The round base of a hotel robot needs an outer skirt, in a front and a rear half that meet at the sides. Suitcases knock against it, and it is wiped daily. Radii are from the robot's axis, heights from the floor.

- Top: ends at 300 mm under a cover of 251 mm radius. A steel plate has its upper face at 271 mm; M4 screws come up through its 5 mm holes at radius 229, 30 and 60 degrees to either side of the half's middle.
- Foot: begins at 32 mm and is cemented round an upright ring of 257.7 mm radius that reaches up to 40 mm.
- The base plate, radius 252, lies at 100 to 105 mm.
- Flush hatches, 182 mm wide at the top, close openings in the middle (from 104 mm up) and at each side, centred on the joint (from 62 mm up). A battery 165 mm wide passes the front one.
- A bonded sensing edge runs round the foot; its lead goes inside 45 mm up, 60 degrees from the middle.
- 4,000 halves a year.

Front and rear ask for the same openings and screws, so one shape serves both, half a turn apart. At 4,000 a year from one mould, I injection mould it in ABS with a 3 mm wall.

The mould draws upwards. The wall therefore leans inwards by 2.8 mm from the foot to a crease at 256 mm, then by 6 mm more to the top. At 100 mm height it clears the base plate by about 5 mm.

An inward flange at the top, down to radius 212, stiffens the edge. Four bosses hang from it to the steel plate and take M4 inserts in 5 mm bores. With the foot cemented to its ring, the wall is held at both ends against knocks.

Tapering ledges along the openings carry the hatches flush. They lean 3 degrees so that the mould's halves can shut on them, and the front pair leaves the battery its way. The 8 mm hole for the lead faces sideways, so it is drilled afterwards.

CAD program (CadQuery, mm):

```python
"""Skirt."""

import math
import cadquery as cq

WALL = 3
DRAFT = 1
CORE_DRAFT = 0.6
INSIDE_R, SHUT_OFF = WALL / 2, 3  # radius between two walls; lean of the edges beside which a mould's halves shut
SKIRT = [(260.8, 32), (258, 256), (252, 300)]  # radius, height: foot, crease, top
SKIRT_TOP, SKIRT_FLANGE_R = SKIRT[-1][1], 212
HATCH_HALF = 91
FRONT_HATCH_Z = 104
SIDE_HATCH_Z = 62
HATCH_LEDGE_T = 2.1
SKIRT_OPENINGS = [(FRONT_HATCH_Z, 0, 6.2), (SIDE_HATCH_Z, 90, 12), (SIDE_HATCH_Z, -90, 12)]
BUMPER_LEAD, BUMPER_LEAD_Z, BUMPER_HOLE = -60, 45.5, 8  # degrees round, height and size of the hole behind the edge
SENSOR_Z = 268
PLATE_T = 3
SENSOR_TOP = SENSOR_Z + PLATE_T


def pairs(*points):
    """Each point on the right and on the left."""
    return [(side * x, *rest) for x, *rest in points for side in (1, -1)]


def polar(r, angle):
    """A place r from the axis, at an angle from straight ahead."""
    return r * math.sin(math.radians(angle)), -r * math.cos(math.radians(angle))


SKIRT_SCREWS = pairs(polar(229, 30), polar(229, 60))


def tan(angle):
    return math.tan(math.radians(angle))


def turn_about_z(part, angle):
    return part.rotate((0, 0, 0), (0, 0, 1), angle)


def drum(inset=0):
    """The skirt's outer surface, or one that lies inset under it."""
    profile = [(0, SKIRT[0][1]), *[(r - inset, z) for r, z in SKIRT], (0, SKIRT_TOP)]
    return cq.Workplane("XZ").polyline(profile).close().revolve(360, (0, 0), (0, 1))


def drum_below(inset, top):
    """The part of a drum that lies below a height."""
    return drum(inset).intersect(cq.Workplane("XY").box(600, 600, top, centered=(True, True, False)))


def hatch_way(bottom, margin=0):
    """The way through an opening, widened all round by the margin."""
    foot, top = HATCH_HALF - (SKIRT_TOP - bottom) * tan(CORE_DRAFT), SKIRT_TOP + 5
    lean = (HATCH_HALF - foot) / (top - bottom)
    side = margin * math.hypot(1, lean)
    x0, z0 = foot - margin * lean + side, bottom - margin
    x1, z1 = HATCH_HALF + margin * lean + side, top + margin
    return (
        cq.Workplane("XZ", origin=(0, -150, 0))
        .polyline([(x0, z0), (x1, z1), (-x1, z1), (-x0, z0)])
        .close()
        .extrude(150)
        .edges("|Y and <Z")
        .fillet(6 + margin)
    )


def skirt_radius(z):
    (r0, z0), (r1, z1) = SKIRT[:2]
    return r0 + (r1 - r0) * (z - z0) / (z1 - z0)


def hatch_mouth(bottom, ledge, end=SKIRT_TOP + 10):
    """The sector between an opening's two ledges, which widens from the opening's bottom to the level end."""
    x, r = HATCH_HALF - (SKIRT_TOP - bottom) * tan(CORE_DRAFT) - ledge, skirt_radius(bottom) - WALL - HATCH_LEDGE_T
    angle = math.asin(x / r)
    apex = abs(end - bottom) * tan(SHUT_OFF) / math.sin(angle)
    near, far = 300 * math.tan(angle), (300 + apex) * math.tan(angle)
    return (
        cq.Workplane("XY", origin=(0, 0, bottom))
        .polyline([(0, 0), (near, -300), (-near, -300)])
        .close()
        .workplane(offset=end - bottom)
        .polyline([(0, apex), (far, -300), (-far, -300)])
        .close()
        .loft(ruled=True)
    )


def hatch_ledges(bottom, ledge):
    """Tapering ribs along both edges of an opening, on which the hatch lies"""
    wall = drum_below(WALL / 2, SKIRT_TOP - 1).cut(drum(WALL + HATCH_LEDGE_T))
    return (
        hatch_way(bottom, WALL)
        .intersect(wall)
        .cut(hatch_mouth(bottom, ledge))
        .cut(hatch_mouth(bottom, ledge, 0))
        .cut(hatch_way(bottom).cut(drum_below(WALL + 0.1, SKIRT[1][1])))
    )


def bumper_lead():
    """The hole where the lead leaves the back of the sensing edge."""
    inner = 2 * WALL - 1 - skirt_radius(BUMPER_LEAD_Z)
    hole = cq.Workplane("XZ", origin=(0, inner, BUMPER_LEAD_Z)).circle(BUMPER_HOLE / 2).extrude(2 * WALL)
    return turn_about_z(hole, BUMPER_LEAD)


def skirt_room():
    """The skirt's inside, blended from the wall into the flange."""
    foot, crease, top = (cq.Vector(r - WALL, z) for r, z in SKIRT)
    up = (top - crease).normalized()
    corner = top - up * (WALL / up.y)
    start, end = corner - up * INSIDE_R, corner - cq.Vector(INSIDE_R, 0)
    return (
        cq.Workplane("XZ")
        .moveTo(0, foot.y)
        .lineTo(foot.x, foot.y)
        .lineTo(crease.x, crease.y)
        .lineTo(start.x, start.y)
        .bezier([(corner.x, corner.y), (end.x, end.y)], includeCurrent=True)
        .lineTo(0, corner.y)
        .close()
        .revolve(360, (0, 0), (0, 1))
    )


def behind(outline):
    """All that lies within an outline of (y, z), right across the skirt."""
    return cq.Workplane("YZ", origin=(-300, 0, 0)).polyline(outline).close().extrude(600)


def behind_skirt():
    """All that lies behind the leaning inner edges of the skirt's two ends."""
    foot = SKIRT[0][1]
    return behind([(-0.4, foot), (-0.4 - (SKIRT_TOP - foot) * tan(SHUT_OFF), SKIRT_TOP), (300, SKIRT_TOP), (300, foot)])


drilled = True

skirt = drum().cut(skirt_room())
skirt = skirt.cut(cq.Workplane("XY", origin=(0, 0, SKIRT_TOP - WALL)).circle(SKIRT_FLANGE_R).extrude(WALL))
for bottom, turn, _ in SKIRT_OPENINGS:
    skirt = skirt.cut(turn_about_z(hatch_way(bottom), turn))
for bottom, turn, ledge in SKIRT_OPENINGS:
    skirt = skirt.union(turn_about_z(hatch_ledges(bottom, ledge), turn))

skirt = skirt.cut(behind([(-0.2, SKIRT[0][1]), (-0.6, SIDE_HATCH_Z), (-0.6, 320), (300, 320), (300, SKIRT[0][1])]))
inside_seam = (
    cq.Workplane("XY", origin=(0, 0, SKIRT[0][1]))
    .circle(SKIRT[0][0] - WALL + 0.5)
    .extrude(SIDE_HATCH_Z, taper=-DRAFT)
)
skirt = skirt.cut(behind_skirt().intersect(inside_seam))  # inside the seam

screws = cq.Workplane("XY", origin=(0, 0, SENSOR_TOP)).pushPoints(SKIRT_SCREWS)
skirt = skirt.union(screws.circle(9 / 2).extrude(SKIRT_TOP - SENSOR_TOP - 1, taper=-DRAFT))
screws = cq.Workplane("XY", origin=(0, 0, SENSOR_TOP)).pushPoints(SKIRT_SCREWS)
skirt = skirt.cut(screws.circle(5 / 2).extrude(SKIRT_TOP - SENSOR_TOP - WALL, taper=CORE_DRAFT))
screws = cq.Workplane("XY", origin=(0, 0, SENSOR_TOP)).pushPoints(SKIRT_SCREWS)
skirt = skirt.cut(screws.circle(5 / 2).extrude(8))
if drilled:
    skirt = skirt.cut(bumper_lead())

result = skirt
```
